This gear case carries one spinning mop and slides and turns on a steel post. Origin: the post's axis; x to the mop's spindle; z from the floor, mop at its lowest.
- Post: 5 across, greased. Its foot on the chassis, 9.6 across, ends at z 26.5.
- Spindle at x 58: bearing 12 x 21 x 5 from z 18.5, lip seal 12 x 18 x 3 from z 15.
- Gear pins, 2 across, from z 22.25 at (31.6, 7.7) and (40, −2.8). Gear radii 10.8, and 14.5 at the spindle.
- A cover with the motor, centred at x 20.5, closes it at z 37.
- A 4 mm wide cam lifts it, 7.2 to 11.2 from the post, at any arm angle; its top rests at z 34.9.
- A coil, bore 12.5, surrounds the post from z 39.7 to 56. A lever is pressed on from 56.5 to 60.5 and must not slip.
- Chassis: top at z 20.5. The left mop's spindle has a 26 hole; the right one swings 83° in a curved slot, 27 wide, whose end, where the arm is in, is 25.6 across.
- A spring presses down on the post's axis with 7.2 N; the mop carries it.
- Wet; 100,000 a year.

The spring pushes at the post and the floor pushes back 58 mm away, so the joint between sleeve and case decides the part. At the sleeve's wall the moment is 7.2 x 53 = 380 N mm. Two splayed webs, 1.6 thick and 7.9 deep, have a section modulus of 33 mm³, which gives about 12 MPa. Glass-filled PA6 takes that.

The sleeve is 33.5 long, so the arm tilts little. With the floor's push 58 mm out, it would jam at a friction of 33.5 / (2 x 58) = 0.29, which dry nylon on steel can reach; greased, at about 0.1, it slides. It is moulded undersize, then drilled and reamed to 5.1. Its top is a hexagon, 8 across flats, which keeps the lever from slipping. A round flange of 12.5 radius gives the cam a face at every arm angle.

The case has a 1.8 wall, a 2 mm floor and four screw bosses. Eight crush ribs hold the bearing whatever the moulding's scatter. The boss below it, 25.2 across, passes through the chassis and holds the seal. Webs and walls lie along the injection mould's pull.

The model, in CadQuery:

```python
"""Mop case."""

import math
import cadquery as cq

DRAFT = 0.6  # degrees, on moulded faces over 3 high
THIN = 2
PRESS = 0.09
PILOT = 2.1
BOSS = 5.6
SIDES = (-1, 1)  # toward -y, toward +y


def polar(r, angle, about=(0, 0)):
    return about[0] + r * math.cos(math.radians(angle)), about[1] + r * math.sin(math.radians(angle))


def bearing_to(a, b):
    return math.degrees(math.atan2(b[1] - a[1], b[0] - a[0]))


PIN_D = 2
MOP_STAGES = [(0.5, 12, 42), (0.5, 12, 42), (0.7, 12, 40)]
CASE_WALL = 1.8


def centres(stage):
    return stage[0] * (stage[1] + stage[2]) / 2


MOP_ARM = 58
LIFT = 7
MOP_FLOAT = 1.2
ECCENTRIC = (LIFT + MOP_FLOAT) / 2
MOP_FLOOR_Z = 21.5
MOP_RIM_Z = 37
SLEEVE_Z = 27
LEVER_Z = (56.5, 60.5)
POST_D = 5
MOP_MOTOR, SPINDLE, MOP_LEAN, SLEEVE_D = (20.5, 0), (MOP_ARM, 0), 35, POST_D + 0.1
MOP_IDLER = polar(centres(MOP_STAGES[0]), MOP_LEAN, MOP_MOTOR)
WEB_T, WEB_Y, WEB_LONG, WEB_SPLAY = 1.6, 3.2, 11, 15  # the sleeve's webs: thickness, inner face from the post's axis, length, angle to the arm
CAM_Z = 32
CAM_R = 7
MOP_FLANGE_Z = CAM_Z + CAM_R - ECCENTRIC + 0.02


def corner_angle(a, b, opposite):
    return math.degrees(math.acos((a * a + b * b - opposite * opposite) / (2 * a * b)))


MOP_SHAFTS = [MOP_MOTOR, MOP_IDLER, polar(centres(MOP_STAGES[1]), bearing_to(MOP_IDLER, SPINDLE) - corner_angle(centres(MOP_STAGES[1]), math.dist(MOP_IDLER, SPINDLE), centres(MOP_STAGES[2])), MOP_IDLER), SPINDLE]
MOP_RADII = (14, 13.5, 13.5, 17.2)
MOP_SCREWS = [polar(15.1, 125, MOP_IDLER), polar(15.7, -85, MOP_MOTOR), polar(18.8, -75, SPINDLE), polar(18.8, 100, SPINDLE)]


def level(z):
    return cq.Workplane("XY", origin=(0, 0, z))


def disc(r, z0, z1, *places, draft=0):
    """Discs at z0, drawn to z1 and narrowing on the way."""
    return level(z0).pushPoints(places or [(0, 0)]).circle(r).extrude(z1 - z0, taper=draft)


def belt(plane, *circles, inset=0):
    """The outline stretched round circles (centre, radius), taken anticlockwise."""
    circles = [(centre, r - inset) for centre, r in circles]
    pairs = list(zip(circles, circles[1:] + circles[:1]))
    normals = [bearing_to(a, b) - math.degrees(math.acos((ra - rb) / math.dist(a, b))) for (a, ra), (b, rb) in pairs]
    wire = plane.moveTo(*polar(circles[0][1], normals[-1], circles[0][0]))
    for k, ((a, ra), (b, rb)) in enumerate(pairs):
        sweep = (normals[k] - normals[k - 1]) % 360
        wire = wire.threePointArc(polar(ra, normals[k - 1] + sweep / 2, a), polar(ra, normals[k], a))
        wire = wire.lineTo(*polar(rb, normals[k], b))
    return wire.close()


def seat(d, mouth, floor, *places, lead=0.4):
    """The tool for a parallel hole with a lead-in chamfer."""
    profile = [(0, mouth), (d / 2 + lead, mouth), (d / 2, mouth + math.copysign(lead, floor - mouth)), (d / 2, floor), (0, floor)]
    tool = cq.Workplane("XZ").polyline(profile).close().revolve(360, (0, 0), (0, 1))
    tools = cq.Workplane("XY")
    for x, y in places:
        tools = tools.add(tool.translate((x, y, 0)))
    return tools.combine()


def mop_plan(inset=0):
    motor, first, second, spindle = zip(MOP_SHAFTS, MOP_RADII)
    return belt(level(MOP_RIM_Z), motor, second, spindle, first, inset=inset)


floor = MOP_FLOOR_Z + THIN
part = mop_plan().extrude(MOP_FLOOR_Z - MOP_RIM_Z, taper=DRAFT)
part = part.union(disc(BOSS / 2, MOP_RIM_Z, MOP_FLOOR_Z, *MOP_SCREWS, draft=DRAFT))

# Sleeve on the post, with the flange that the lift cam raises and a hexagon for the lever
part = (
    part.union(disc(12.5, MOP_RIM_Z, MOP_FLANGE_Z))
    .union(disc(5.1, MOP_RIM_Z - 1, SLEEVE_Z, draft=DRAFT))
    .union(disc(5.1, MOP_RIM_Z, LEVER_Z[0], draft=DRAFT))
    .union(level(LEVER_Z[0]).polygon(6, 2 * 8 / math.sqrt(3)).extrude(LEVER_Z[1] - LEVER_Z[0]))
)

# Two splayed webs carry the pad's load from the case's wall to the sleeve
for side in SIDES:
    web = (
        level(MOP_FLANGE_Z)
        .transformed(rotate=(0, 0, side * WEB_SPLAY))
        .center(WEB_LONG / 2, side * (WEB_Y + WEB_T / 2))
        .rect(WEB_LONG, WEB_T)
        .extrude(SLEEVE_Z - MOP_FLANGE_Z, taper=DRAFT)
    )
    part = part.union(web)

part = (
    part.cut(disc(SLEEVE_D / 2, SLEEVE_Z, LEVER_Z[1]))
    .cut(mop_plan(CASE_WALL).extrude(floor - MOP_RIM_Z, taper=DRAFT))
    .cut(disc(PILOT / 2 + 0.03, MOP_RIM_Z, floor, *MOP_SCREWS, draft=DRAFT))
    .cut(seat(PIN_D + 0.04, floor, floor - 1.25, *MOP_SHAFTS[1:3], lead=0.3))
)

# Seats of the 6801 bearing and the lip seal
part = part.union(disc(12.6, MOP_FLOOR_Z, 15, SPINDLE, draft=DRAFT))
part = part.cut(seat(21 + 0.1, floor, floor - 5, SPINDLE))
# Eight crush ribs, 1 % tight, grip a ball bearing whatever the moulding's scatter
ribs = [polar(0.99 * 21 / 2 + 0.5, angle, SPINDLE) for angle in range(0, 360, 45)]
part = part.union(disc(0.5, floor - 5, floor - 0.8, *ribs))
part = part.cut(seat(18 - PRESS, 15, floor - 5, SPINDLE))

result = part
```
